This is the floor of a small walking robot's body, and it hangs by screws from the frame, which the legs carry. One is needed a year. Datum: centre of the underside; x fore and aft, y across, z up.

- Four frame bars, 6 mm thick, meet its top at y = ±42.8 and ±85.8, each with M3 threads at x = 0 and ±85.5.
- Four 3 mm pins under the inner bars set the frame's width and squareness: (-30, -42.8), (60, -42.8), (30, 42.8), (-60, 42.8).
- Four chain guides, 30 mm long, each push down through shims at least 26 mm long, with up to 78 N when a leg lands (2 × 215 N of chain pull × sin 10.5°, with all four shims in), at y = ±67.9 or ±77.9, in the 37 mm gap between bars. Their M3 screws are at (-51.75, -68.9), (-33.75, -68.9), (33.75, -76.9), (51.75, -76.9) and the same points with both signs changed.
- A circuit board needs M3 supports at x = -97 and -79, y = ±32.
- The lid's skirts are 178 mm apart inside. Their lower edges rise at 20° from x = ±104 and at 55° from ±112.9, up to a corner at x = ±118.4, z = 11.
- Sand and stones touch it from below.

One sheet can be floor and both sloping ends, so I laser-cut 1 mm 5052-H32, which bends well, and fold each end twice, by 20° and 35°. The floor hangs from frame screws 85.5 mm apart, with a chain guide halfway between them. The guides at y = ±77.9 are the worst: the outer screws take 82% of their push, through the 24.3 mm of sheet from mid-gap to the edge. The guide's shim ends 29.75 mm from the screws, and tight screws hold the sheet flat at the shim and at the bars, so each end takes half the bending: 0.82 × 78 / 2 × 29.75 / 2 = 476 N mm. At the bars the screw's slot leaves 19.5 mm of that width, which makes 146 MPa. That is 92% of the guaranteed yield of 159 MPa, so 1 mm is enough, with little to spare, and only while the screws are tight: a sheet free to tilt at the bars would see 235 MPa at the shim, and stay bent.

Only the pins may locate the frame. Their holes are reamed to 3.1 mm, and the frame screws get slots of 3.4 × 4.0 mm, long across the body. At the outer bars a closed slot would leave 0.8 mm of metal to the edge, so those run out as forks.

The board's supports are clinched into 4.2 mm holes, which leaves no loose nuts. The pan is 177.2 mm wide, 0.4 mm clear of each skirt, and its ends stop 2 mm short of the lid's corner so that the two sheets don't meet.

The model, in CadQuery:

```python
"""Belly pan. The origin is the body's middle, 19 mm above the brief's datum."""

import math
import cadquery as cq

AXLE_PITCH = 85.5  # a loop of 40 links has 0.45 mm to spare on it
AXLES_X = (-AXLE_PITCH, 0, AXLE_PITCH)
SIDES = {"left": 1, "right": -1}
BODY_W, BODY_H, SKIN = 180, 38, 1
CREASE_X, FACET, FACET_BENDS = 104, 9.5, (20, 35, 35)
SEAM = 0.4
PAN_SHORT = 2
INSIDE_Y = BODY_W / 2 - SKIN
M3_CLEAR = 3.4
PLATE_T = 6
CHAIN_BAY = 37
LID_PLAY = 0.2
PLATE_OUT = INSIDE_Y - LID_PLAY - PLATE_T
RAIL_OUT = PLATE_OUT - CHAIN_BAY - PLATE_T
POSTS_X = (-30, 60)
DOWEL_HOLE_D = 3.1
SCREW_TRAVEL = 0.6  # the slots leave the locating to the pins
FLANGE_W = 1.1
RAIL_RACE, PLATE_RACE = RAIL_OUT + PLATE_T + FLANGE_W, PLATE_OUT - FLANGE_W
TOOTH_W = 2.8
SPROCKET_L = 10
BOSS_END = SPROCKET_L - TOOTH_W / 2
STACK_START = (RAIL_RACE + PLATE_RACE - 3 * SPROCKET_L) / 2
CENTRE_CHAIN = STACK_START + SPROCKET_L + BOSS_END
OUTER_CHAIN = STACK_START + 2 * SPROCKET_L + BOSS_END
SHOE_X = AXLE_PITCH / 2
TRACK_W = 9
TRACK_EDGE = 4
LUG_W = 8
SHOE_SCREWS_X = (-9, 9)
LUG_Z = TRACK_EDGE - TRACK_W - LUG_W / 2
BOARD_X = -88
BOARD_HOLES = [(x, y) for x in (-32, 32) for y in (-9, 9)]
STANDOFFS = [(BOARD_X + y, -x) for x, y in BOARD_HOLES]
STANDOFF_D = 4.2


def polar(length, degrees, start=(0, 0)):
    return start[0] + length * math.cos(math.radians(degrees)), start[1] + length * math.sin(math.radians(degrees))


def setback(radius, degrees):
    """From a bend's sharp corner to where its arc begins."""
    return radius * math.tan(math.radians(abs(degrees)) / 2)


def nose(depth=0.0):
    """The three upper corners of the body's end, so far under its outer face."""
    first, second, third = FACET_BENDS
    crease = (CREASE_X - setback(depth, first), BODY_H / 2 - depth)
    shoulder = polar(FACET - setback(depth, first) - setback(depth, second), -first, crease)
    return [crease, shoulder, polar(FACET - setback(depth, second) - setback(depth, third), -first - second, shoulder)]


def both_ends(half):
    """A line of corners, with its mirror image in x before it."""
    return [(-x, y) for x, y in reversed(half)] + half


def pan_line(depth):
    """The pan's corners, so far under its outer face; its ends are cut square to the sheet."""
    slope = sum(FACET_BENDS[:2])
    crease, shoulder, _ = nose(depth)
    middle = polar(-PAN_SHORT, -slope, nose(SKIN / 2)[2])
    edge = polar(SKIN / 2 - depth, 90 - slope, middle)
    return both_ends([(x, -z) for x, z in (crease, shoulder, edge)])


def round_bends(sheet, corners, radius):
    """Round the bends at all the corners but the two ends."""
    bends = [sheet.edges(cq.selectors.NearestToPointSelector((x, 0, z))).val() for x, z in corners[1:-1]]
    return sheet.newObject(bends).fillet(radius)


FRAME_Y = (-PLATE_OUT - PLATE_T / 2, -RAIL_OUT - PLATE_T / 2, RAIL_OUT + PLATE_T / 2, PLATE_OUT + PLATE_T / 2)
SHOE_PLANES = ((-1, OUTER_CHAIN), (1, CENTRE_CHAIN))
UNIT_SHOE_SCREWS = [(way * SHOE_X + x, plane - way * LUG_Z) for way, plane in SHOE_PLANES for x in SHOE_SCREWS_X]
SHOE_SCREWS = [(hand * x, -hand * out) for hand in SIDES.values() for x, out in UNIT_SHOE_SCREWS]
DOWELS = [(hand * x, -hand * (RAIL_OUT + PLATE_T / 2)) for hand in SIDES.values() for x in POSTS_X]

# the sheet, bent to an inner radius of one thickness
outer, inner = pan_line(0), pan_line(SKIN)
pan = cq.Workplane("XZ").polyline(outer + inner[::-1]).close().extrude(INSIDE_Y - SEAM, both=True)
pan = round_bends(pan, outer, 2 * SKIN)
pan = round_bends(pan, inner, SKIN)
pan = pan.copyWorkplane(cq.Workplane("XY"))

# slots, across the body, for screws into the edges of the frame bars; those at the outer bars are forks
for y in FRAME_Y:
    mouth = 2 * M3_CLEAR * (abs(y) > PLATE_OUT)
    pan = (
        pan.pushPoints([(x, y + math.copysign(mouth / 2, y)) for x in AXLES_X])
        .slot2D(SCREW_TRAVEL + mouth + M3_CLEAR, M3_CLEAR, 90)
        .cutBlind(-BODY_H)
    )

pan = pan.pushPoints(STANDOFFS).hole(STANDOFF_D)  # for M3 clinch standoffs
pan = pan.pushPoints(DOWELS).hole(DOWEL_HOLE_D)
pan = pan.pushPoints(SHOE_SCREWS).hole(M3_CLEAR)

result = pan
```
